- Role: join the right ankle's fork to the foot plate in a gait trainer, and house the ankle's springs and a sensor amplifier.
- Datum: ankle axis at the fork's mid-thickness.
- Fork: its underside lies 27 mm below the axis, 66 mm long and 35 wide, with M5 threads 21 mm ahead and behind, 12.8 mm to each side.
- Foot plate: its top lies 80 mm below, with matching holes in a tab 56 mm long.
- Springs: two upright rubber rods, 16 × 50 mm, 19 mm ahead and behind. Their free tops stand 5.5 mm below the axis; they are squeezed by up to 12 mm.
- Amplifier: 17 × 16 × 9 mm. One lead comes down 4 mm inward of centre in a 9 mm sleeve; another rises from the plate 4 mm behind and 2.5 mm inward.
- Covers screw to the inner and outer faces.
- Load: 1,000 N on the forefoot, 130 mm ahead and 100 mm inward.
- 50 a year.

The block fills the 53 mm between fork and plate, so four long M5 screws clamp all three together. The load acts 102 mm ahead of the tab's front edge, and the rear screws pull 49 mm behind it: 1,000 × 102 / 49 = 2.1 kN, or 1.0 kN a screw. It also acts 82 mm inward of the block's inner face, and the outer screws pull 30 mm outward of it: 1,000 × 82 / 30 = 2.7 kN, or 1.4 kN a screw. The outer rear screw takes at most the sum, 2.4 kN.

It is milled in 7075-T6, 35 mm thick like the fork. It widens from 66 mm at the top to 76 at the foot.

Each spring stands in an 18 mm bore whose floor is 55.5 mm below the axis. Squeezed from 50 to 38 mm, the rubber would swell to 16 × √(50 / 38) = 18.4 mm, so it just fills the bore at the end of travel and stiffens there.

A 25 × 19 mm window right through holds the amplifier and keeps it reachable from outside. Both lead holes end in it. M3 threads for the covers are in both faces: four outside and four inside. The front face also has a 10 mm socket.

CAD program (CadQuery, mm):

```python
"""Right ankle block.

The origin lies on the ankle axis, 14.5 mm inward of the fork's mid-thickness; y runs up and z outward.
The block is drawn for the left leg, with x backward, then mirrored, so x runs forward in the result.
"""

import math
import cadquery as cq

PITCH = {2.5: 0.45, 3: 0.5, 4: 0.7, 5: 0.8, 6: 1, 8: 1.25}
TAP_DRILL = {2.5: 2.05, 3: 2.5, 4: 3.3, 5: 4.2, 6: 5, 8: 6.8}
CLEARANCE = {2.5: 2.9, 3: 3.4, 4: 4.5, 5: 5.5, 6: 6.6, 8: 9}
SLIDER_Z = (7, 22)
ANKLE_Z = (-3, 32)
ANKLE_MIDDLE = sum(SLIDER_Z) / 2
ANKLE_SEAM = -27
FOOTBED = -80
BLOCK_HALF = (33, 38)
WING_Y = (-8, 16)
BUFFERS = [(x, ANKLE_MIDDLE) for x in (-19, 19)]
BUFFER_L = 50
BUFFER_BORE = 18
BUFFER_PRELOAD = 2.5  # the pair gives 2 N m a degree
BUFFER_SEAT = WING_Y[0] + BUFFER_PRELOAD - BUFFER_L
LEAD_WELL = (0, 10.5)
LEAD_WELL_D = 9
FOOT_LEAD_HOLE = (4, 12)
FOOT_BOLTS = [(x, z) for x in (-21, 21) for z in (1.7, 27.3)]
BLOCK_SCREW_X = (-15.5, 15.5)
LOWER_COVER_SCREWS = [(x, y) for x in BLOCK_SCREW_X for y in (-35, -71)]
LEDGE_SCREWS = [(x, -68) for x in BLOCK_SCREW_X]
APRON_SCREWS = [(x, -34) for x in BLOCK_SCREW_X]


def tapped(d, points, start, end):
    """Blind threads, drilled two pitches deeper."""
    depth = end - start
    holes = cq.Workplane("XY", origin=(0, 0, start)).pushPoints(points)
    thread = holes.circle(d / 2).extrude(depth)
    drill = (
        cq.Workplane("XY", origin=(0, 0, start))
        .pushPoints(points)
        .circle(TAP_DRILL[d] / 2)
        .extrude(depth + math.copysign(2 * PITCH[d], depth))
    )
    return thread.union(drill)


def make_left_ankle_block():
    inner, outer = ANKLE_Z
    top, bottom = BLOCK_HALF
    seam = cq.Workplane("XZ", origin=(0, ANKLE_SEAM, 0))

    block = (
        cq.Workplane("XY", origin=(0, 0, inner))
        .polyline([(-bottom, FOOTBED), (bottom, FOOTBED), (top, ANKLE_SEAM), (-top, ANKLE_SEAM)])
        .close()
        .extrude(outer - inner)
        .edges("|Z and <Y")
        .fillet(3)
        .edges("|Z and >Y")
        .fillet(1)
    )

    # for the sole sensor's amplifier
    window = (
        cq.Workplane("XY", origin=(0, -66.5, inner))
        .rect(25, 19)
        .extrude(outer - inner)
        .edges("|Z")
        .fillet(5.5)
    )
    block = block.cut(window)

    block = (
        block.copyWorkplane(seam)
        .pushPoints(FOOT_BOLTS)
        .circle(CLEARANCE[5] / 2)
        .cutBlind(ANKLE_SEAM - FOOTBED)
        .copyWorkplane(seam)
        .pushPoints(BUFFERS)
        .circle(BUFFER_BORE / 2)
        .cutBlind(ANKLE_SEAM - BUFFER_SEAT)
        .copyWorkplane(seam)
        .pushPoints([LEAD_WELL])
        .circle(LEAD_WELL_D / 2)
        .cutBlind(ANKLE_SEAM + 66)
        .copyWorkplane(cq.Workplane("XZ", origin=(0, -70, 0)))
        .pushPoints([FOOT_LEAD_HOLE])
        .circle(9 / 2)
        .cutBlind(-70 - FOOTBED)
        # a socket in the front face
        .copyWorkplane(cq.Workplane("YZ", origin=(-40, 0, 0)))
        .pushPoints([(-39, ANKLE_MIDDLE)])
        .circle(10 / 2)
        .cutBlind(10)
    )

    return (
        block.cut(tapped(3, LOWER_COVER_SCREWS, outer, outer - 5.5))
        .cut(tapped(3, LEDGE_SCREWS, inner, 7))
        .cut(tapped(3, APRON_SCREWS, inner, 3.5))
    )


result = make_left_ankle_block().mirror("YZ")
```
